Design the link that turns one piston's stroke into the motion of three gripper jaws, 120° apart. Heights are from the end that sits on the piston, with the jaws closed.

1. It moves up 9.6 mm, and each jaw must move out 8 mm.
2. Piston: an 18 mm seat, 3 mm deep, with an M6 screw from below.
3. Guide: a bush of 17.98 mm bore, from 16.5 to 24.9 mm, with a rod seal below it.
4. Jaws: soles at 32 mm, tops of the feet at 46 mm. Each has a T-slot 4.5 mm thick and 16.5 mm wide, with a 7 mm mouth and 4 mm lips, leaning inward 40° from vertical. Its outer wall passes 15 mm from the centre at 46 mm.
5. Room: three pockets 16 mm wide and 31.5 mm long, floor at 25.5 mm; above them, from 46 to 53 mm, three guide plates that leave 15.5 mm for each arm, with noses 10 mm from the centre; a cover at 53 mm.
6. Force: 2.3 kN down, 2.5 kN up. One jaw may take it all.
7. Greased, 500 a year.

A rod and three hooks in one piece leave only the screwed joint at the piston that could work loose. The hooks slide under load and the rod runs in a seal, so I use 16MnCr5, turned, milled, case-hardened and ground. The M6 thread is masked from the carburising, which would leave it brittle.

The slope is given: 9.6 × tan 40° = 8.06 mm. Three arms 14 mm wide fit the pockets with 1 mm a side, and rise between the guide plates with 0.75 mm a side. Each is cut along the slope to a hook 4.46 mm thick on a 5.6 mm web, which gives 0.04 mm of play in the T-slot. The grooves beside the web are 4.3 mm wide for the 4 mm lips, so only the hook's own faces carry load. Their upper ends have lead-ins, because the jaws are lowered onto them.

The grooves' roots at the web have 0.5 mm radii: square ones can crack in the quench, and the wheel can't grind the hooks' loaded faces right into them. On a 6.6 mm web, 0.2 mm from the jaw's lips, such radii would reach 0.3 mm under the lips and foul them. So the web is 0.5 mm slimmer on each side, and the radii end 0.2 mm short of the lips. Its 5.6 mm are enough for one jaw's pull: 2.3 kN / sin 40° = 3.6 kN on 5.6 × 13.6 mm is 47 MPa. The relief on the rod has 0.5 mm radii in its corners too, against the same cracks.

The top stands at 43 mm. Raised, it reaches 52.6 mm, 0.4 mm under the cover, which gives the hooks all the height there is.

The rod is ground to 17.95 mm, with a relief under the arms for the wheel and a long taper at its end to enter the seal.

The part in FreeCAD (millimetres):

```python
"""Wedge. Rod and three hooks in one piece, z from the rod's end"""

import math
import FreeCAD as App
import Part
from FreeCAD import Vector

JAWS = 3
PITCH = 360 / JAWS
DRILL_POINT = 140
LEAD = 0.3
FUNNEL_POINT = 120  # included angle of the lead-ins on hooks and T-slots
ROOT_RADIUS = 0.5  # against cracks in the quench
THREAD_PITCH = {3: 0.5, 4: 0.7, 5: 0.8, 6: 1}
RUN_OUT = 3  # pitches of core hole under a blind thread
BASE_D = 100
BODY_H = 57
SLOT_W = 25
RECESS_DEPTH = 5
ROD_D = 18
ROD_PLAY = 0.05  # 0.03 once the bush is pressed in
ROD_GROUND_D = ROD_D - ROD_PLAY
STROKE = 9.6
PISTON_Z = RECESS_DEPTH
PISTON_HUB_H, PISTON_RIM_H, PISTON_WELL_DEPTH = 6.5, 9.5, 7
PISTON_H = PISTON_HUB_H + PISTON_RIM_H
HEAD_ROOM = 0.9  # over the open piston
ROOF_Z = PISTON_Z + PISTON_H + STROKE + HEAD_ROOM
WALL_T = 5
CHAMBER_Z = ROOF_Z + WALL_T
ROD_SEAT_DEPTH = 3
ROD_SEAT_Z = PISTON_H - PISTON_WELL_DEPTH - ROD_SEAT_DEPTH
PISTON_SCREW_M = 6
PISTON_SCREW_THREAD = 13
SLOPE = 40  # from the centre line
HOOK_R = 15
HOOK_W, HOOK_T, HOOK_WEB = 14, 4.5, 5.6  # the radii at the web's roots end 0.2 short of the jaw's lips
HOOK_PLAY = 0.04
T_SLOT_W = 16.5
LIP_T = 4
LIP_ROOM = 0.3
HOOK_LEAD, HOOK_LEAD_DEPTH = 0.6, 0.8
WEDGE_Z = PISTON_Z + ROD_SEAT_Z
WEDGE_D, WEDGE_HEAD_H, WEDGE_FILLET = 58, 17, 6
ROD_L = CHAMBER_Z + 0.5 - WEDGE_Z
WEDGE_H = ROD_L + WEDGE_HEAD_H
ROD_LEAD_L, ROD_LEAD = 1.2, 0.5
ROD_RELIEF_D, ROD_RELIEF_W = 16.5, 1.2  # run-out for the grinding wheel
X_AXIS, Y_AXIS, Z_AXIS = Vector(1, 0, 0), Vector(0, 1, 0), Vector(0, 0, 1)


def slope_plane(z):
    """The back of a hook: x runs down the slope, z out of the wedge."""
    return App.Placement(Vector(HOOK_R, 0, z), App.Rotation(Y_AXIS, 90 - SLOPE))


def slope_r(z, under=0):
    """The radius of a plane so far under the back of a closed hook. Here z is from the gripper's mounting face, 11 mm below the rod's end."""
    return HOOK_R + (BODY_H - z) * math.tan(math.radians(SLOPE)) - under / math.cos(math.radians(SLOPE))


def turned(outline):
    """A solid of revolution about z, from its (radius, z) corners."""
    points = [Vector(r, 0, z) for r, z in outline]
    face = Part.Face(Part.makePolygon(points + points[:1]))
    return face.revolve(Vector(0, 0, 0), Z_AXIS, 360)


def point_length(d, point=DRILL_POINT):
    return d / 2 / math.tan(math.radians(point / 2))


def hole(*steps, lead=0, point=DRILL_POINT):
    """A stepped hole down from z = 0: (diameter, depth) for each step, with a 90 degree lead-in and the drill's point."""
    r = steps[0][0] / 2
    outline, z = [(0, 0), (r + lead, 0)], -lead
    for d, depth in steps:
        outline += [p for p in ((d / 2, z), (d / 2, -depth)) if p != outline[-1]]
        z = -depth
    return turned(outline + [(0, z - point_length(steps[-1][0], point))])


def funnel_run(depth):
    return depth * math.tan(math.radians(FUNNEL_POINT / 2))


def rounded_rectangle(length, width, radius, z):
    """A wire round the z axis."""
    x, y = length / 2, width / 2
    xi, yi = x - radius, y - radius
    c = radius * math.sqrt(0.5)
    curves = [
        Part.LineSegment(Vector(-xi, -y, z), Vector(xi, -y, z)),
        Part.Arc(Vector(xi, -y, z), Vector(xi + c, -yi - c, z), Vector(x, -yi, z)),
        Part.LineSegment(Vector(x, -yi, z), Vector(x, yi, z)),
        Part.Arc(Vector(x, yi, z), Vector(xi + c, yi + c, z), Vector(xi, y, z)),
        Part.LineSegment(Vector(xi, y, z), Vector(-xi, y, z)),
        Part.Arc(Vector(-xi, y, z), Vector(-xi - c, yi + c, z), Vector(-x, yi, z)),
        Part.LineSegment(Vector(-x, yi, z), Vector(-x, -yi, z)),
        Part.Arc(Vector(-x, -yi, z), Vector(-xi - c, -yi - c, z), Vector(-xi, -y, z)),
    ]
    return Part.Wire([curve.toShape() for curve in curves])


def funnel(length, width, lead, depth):
    """The lead-in round an oblong opening; it narrows upward from z = 0."""
    run = funnel_run(depth)
    length, width = length + 2 * lead, width + 2 * lead
    return Part.makeLoft([
        rounded_rectangle(length, width, run + 0.05, -depth),
        rounded_rectangle(length, width, run + 0.05, 0),
        rounded_rectangle(length - 2 * run, width - 2 * run, 0.05, depth),
    ], True, True)


def tapped(m, depth):
    """The two steps of a blind metric thread."""
    return (m, depth), (m - THREAD_PITCH[m], depth + RUN_OUT * THREAD_PITCH[m])


def wedge_outline():
    """The wedge's three arms, the first on +x."""
    half = math.radians(PITCH / 2)
    w = HOOK_W / 2
    root = (w + WEDGE_FILLET) / math.tan(half)
    gap = (w + WEDGE_FILLET) / math.sin(half) - WEDGE_FILLET
    tip = math.sqrt((WEDGE_D / 2) ** 2 - w ** 2)
    next_arm = App.Rotation(Z_AXIS, PITCH).multVec(Vector(root, -w, 0))
    arm = [
        Part.LineSegment(Vector(root, -w, 0), Vector(tip, -w, 0)).toShape(),
        Part.Arc(Vector(tip, -w, 0), Vector(WEDGE_D / 2, 0, 0), Vector(tip, w, 0)).toShape(),
        Part.LineSegment(Vector(tip, w, 0), Vector(root, w, 0)).toShape(),
        Part.Arc(Vector(root, w, 0), Vector(gap * math.cos(half), gap * math.sin(half), 0), next_arm).toShape(),
    ]
    edges = [e.rotated(Vector(0, 0, 0), Z_AXIS, k * PITCH) for k in range(JAWS) for e in arm]
    return Part.Face(Part.Wire(edges))


def groove_mouth():
    """Where a groove beside a hook's web opens in the wedge's top: its middle, its length and its width."""
    inner, outer = (slope_r(WEDGE_Z + WEDGE_H, under) for under in (HOOK_T + LIP_T + LIP_ROOM, HOOK_T))
    return ((inner + outer) / 2, (HOOK_WEB + T_SLOT_W) / 4), outer - inner, (T_SLOT_W - HOOK_WEB) / 2


def web_groove():
    """A groove beside a hook's web, down from z = 0, with rounded roots."""
    height = LIP_T + LIP_ROOM
    cutter = Part.makeBox(BASE_D, HOOK_W, height, Vector(-BASE_D / 2, -HOOK_W / 2, -height))
    return cutter.makeFillet(ROOT_RADIUS, [e for e in cutter.Edges if abs(e.Length - BASE_D) < 0.01])


rod = ROD_GROUND_D / 2
groove = web_groove()
(mouth_r, mouth_across), *mouth = groove_mouth()
mouth_funnel = funnel(*mouth, HOOK_LEAD, HOOK_LEAD_DEPTH)
back = Part.makeBox(BASE_D, SLOT_W, SLOT_W, Vector(-BASE_D / 2, -SLOT_W / 2, -HOOK_PLAY / 2))

wedge = wedge_outline().translated(Vector(0, 0, ROD_L)).extrude(Vector(0, 0, WEDGE_HEAD_H))
for k in range(JAWS):
    arm = App.Placement(Vector(0, 0, 0), App.Rotation(Z_AXIS, k * PITCH))
    slope = arm * slope_plane(BODY_H - WEDGE_Z)
    wedge = wedge.cut(back.transformed(slope.toMatrix()))
    for side in (-1, 1):
        beside = Vector(0, side * (HOOK_WEB + HOOK_W) / 2, HOOK_PLAY / 2 - HOOK_T)
        wedge = wedge.cut(groove.translated(beside).transformed(slope.toMatrix()))
    for side in (-1, 1):
        place = arm * App.Placement(Vector(mouth_r, side * mouth_across, WEDGE_H), App.Rotation(X_AXIS, 180))
        wedge = wedge.cut(mouth_funnel.transformed(place.toMatrix()))

wedge = wedge.fuse(turned([(0, 0), (rod - ROD_LEAD, 0), (rod, ROD_LEAD_L), (rod, ROD_L - ROD_RELIEF_W),
                           (ROD_RELIEF_D / 2, ROD_L - ROD_RELIEF_W), (ROD_RELIEF_D / 2, ROD_L), (0, ROD_L)]))
wedge = wedge.removeSplitter()
wedge = wedge.makeFillet(ROOT_RADIUS, [e for e in wedge.Edges if isinstance(e.Curve, Part.Circle)
                                       and abs(e.Curve.Radius - ROD_RELIEF_D / 2) < 0.01])
screw_hole = hole(*tapped(PISTON_SCREW_M, PISTON_SCREW_THREAD), lead=LEAD)
wedge = wedge.cut(screw_hole.rotated(Vector(0, 0, 0), X_AXIS, 180))

result = wedge
Part.show(result)
```
